Close the open rear of an aluminium junction box, 196 mm wide and 155 mm high, whose one upper corner is bevelled by 43 mm across and 68 mm down, and whose upper corners have 5 mm radii. From the middle of its bottom edge, M4 threads 11 mm deep lie at (±86, 5), (±93, 77.5), (−48, 150), (16, 150) and (80, 150), the bevel being on the minus side. A rubber gasket about 3.8 mm wide and 3 mm thick lies in a 2.4 mm deep rebate inside the screws and must stay squeezed to IP67; a steel pad runs on under the box and past its rear. Technicians open it for fuses, it hangs outdoors under a locomotive, and 12 a year are needed.

The long gap between the two bottom screws decides the thickness. They are 172 mm apart, and the gasket pushes back with roughly 1 MPa × 3.8 mm = 3.8 N/mm. Taking a 40 mm strip of the plate, 10 mm of aluminium bows about 0.2 mm. At 5 mm the same push would bow it 1.5 mm, but the gasket is squeezed by only 0.6 mm and pushes less as it relaxes. The plate would settle about 0.5 mm out, and the 0.1 mm of squeeze left there is too little for IP67.

So the cover is a plain 10 mm plate of 6061. It needs no stiffening rim, and one laser-cut outline with seven drilled 4.5 mm holes makes it, which suits a dozen a year. M4 × 20 screws pass it and leave 10 mm for the box's threads.

The outline follows the box, except that the bottom edge is 0.5 mm higher. Otherwise the edge could rest on the steel pad and hold the cover off its gasket. It is tumbled, because hands reach round it, and painted outside only.

The model, in CadQuery:

```python
"""Junction cover."""

import cadquery as cq

SIDES = (-1, 1)
CLEAR = {3: 3.4, 4: 4.5, 5: 5.5, 6: 6.6, 8: 9, 10: 11, 12: 13.5, 16: 17.5}
SCREW_EDGE = 5
JUNCTION_L = 196
JUNCTION_H = 155
JUNCTION_BEVEL = (43, 68)
JUNCTION_EDGE_R = 5
JUNCTION_COVER_T = 10
JUNCTION_COVER_LIFT = 0.5
JUNCTION_SCREWS = ([(side * x, y) for side in SIDES for x, y in ((86, SCREW_EDGE), (JUNCTION_L / 2 - SCREW_EDGE, JUNCTION_H / 2))]
                   + [(x, JUNCTION_H - SCREW_EDGE) for x in (-48, 16, 80)])


def junction_outline(bottom=0):
    """The junction box seen from the front, without its feet."""
    half, (run, rise) = JUNCTION_L / 2, JUNCTION_BEVEL
    return [(-half, bottom), (half, bottom), (half, JUNCTION_H), (run - half, JUNCTION_H), (-half, JUNCTION_H - rise)]


cover = (
    cq.Workplane("XY")
    .polyline(junction_outline(JUNCTION_COVER_LIFT))
    .close()
    .extrude(JUNCTION_COVER_T)
    .edges("|Z")
    .fillet(JUNCTION_EDGE_R)
    .faces(">Z")
    .workplane(origin=(0, 0, JUNCTION_COVER_T))
    .pushPoints(JUNCTION_SCREWS)
    .hole(CLEAR[4])
)

result = cover
```
